Please design the link between a robot's shoulder foot and its elbow housing. The two faces are 230 mm apart and parallel. Measure from the shoulder's axis, 125 mm below the foot's face.

The foot is 200 mm across, with a 166 mm spigot 3 mm high. Ten M8 screws come up through it on a 182 mm circle, at 0, 55, 78, 102, 125, 180, 235, 258, 282 and 305°, and reach 15 mm past the face. The elbow housing has eight M10 threads on a 96 mm circle, the first at 22.5°. Its base is 160 mm wide.

A 10 mm wire trunk runs up inside and leaves 22 mm off the axis. The arm bends the link with up to 2,390 N m. Weight here counts against what the robot can lift, and so does sag. It works outdoors and is hosed down. Five a year.

Sag and weight both favour a wide, thin tube, so I keep the foot's full 200 mm outside and turn the part from solid 6061.

Along most of its length the wall is 6 mm. At 2,390 N m its section modulus of 172,000 mm³ gives 14 MPa, so the size is set by stiffness and by what can be machined. The first 27 mm keep a 17 mm wall. That leaves metal round the M8 threads and a 166 mm bore to fit the spigot.

The far end is closed by a 22 mm web, which carries the load inward to the elbow's smaller screw circle. Its M10 screws go in from inside, through the open end, before the tube is set on the foot. A 72 mm hole in the web passes the wires. Outside, the end tapers and steps down to 160 mm, the width of the elbow's base.

The model, in FreeCAD:

```python
"""Arm tube. Heights run from the shoulder's axis: the foot's face lies at z = 125, the elbow housing's at z = 355."""

import math
import FreeCAD as App
import Part
from FreeCAD import Vector

PITCH = {3: 0.5, 4: 0.7, 5: 0.8, 6: 1.0, 8: 1.25, 10: 1.5}
CLEARANCE = {3: 3.4, 4: 4.5, 5: 5.5, 6: 6.6, 8: 9, 10: 11}
LEAD_IN = 0.5


def polar(radius, angle):
    return radius * math.cos(math.radians(angle)), radius * math.sin(math.radians(angle))


def ring(radius, count, start=0):
    return [polar(radius, start + 360 * k / count) for k in range(count)]


ARM_TUBE = [(83, 125, LEAD_IN), (100, 125, LEAD_IN), (100, 320), (90, 341), (80, 341), (80, 355), (36, 355), (36, 333, 2), (83, 333), (83, 312), (94, 312), (94, 152), (83, 152)]
ARM_TUBE_SCREWS = dict(d=8, length=20, seat=120, points=[polar(91, a) for a in (0, 55, 78, 102, 125, 180, 235, 258, 282, 305)], grip=5)
CRANK_SEAT_SCREWS = dict(d=10, seat=333, points=ring(48, 8, 22.5), grip=22)


def section(profile):
    """Half the section of a turned profile, with its chamfers."""
    points = []
    for before, here, after in zip([profile[-1], *profile], profile, [*profile[1:], profile[0]]):
        p = Vector(here[0], 0, here[1])
        if len(here) > 2:
            points += [p + (Vector(q[0], 0, q[1]) - p).normalize() * here[2] for q in (before, after)]
        else:
            points.append(p)
    return Part.Face(Part.makePolygon(points + [points[0]]))


def turned(profile):
    return section(profile).revolve(Vector(0, 0, 0), Vector(0, 0, 1), 360)


def cleared(d, seat, points, grip):
    """Clearance holes for a set of screws."""
    return [Part.makeCylinder(CLEARANCE[d] / 2, grip, Vector(x, y, seat)) for x, y in points]


def tapped(d, length, seat, points, grip):
    """Tapped holes for a set of screws, blind with room for the tap."""
    r, pitch, top = d / 2, PITCH[d], seat + grip
    end = seat + length + 2 * pitch
    blind = turned([(0, top), (r, top), (r, end), (r - pitch / 2, end), (r - pitch / 2, end + 2 * pitch), (0, end + 2 * pitch + 0.36 * (r - pitch / 2))])
    return [blind.translated(Vector(x, y, 0)) for x, y in points]


tube = turned(ARM_TUBE)
tube = tube.cut(tapped(**ARM_TUBE_SCREWS))
tube = tube.cut(cleared(**CRANK_SEAT_SCREWS))

result = tube
Part.show(result)
```
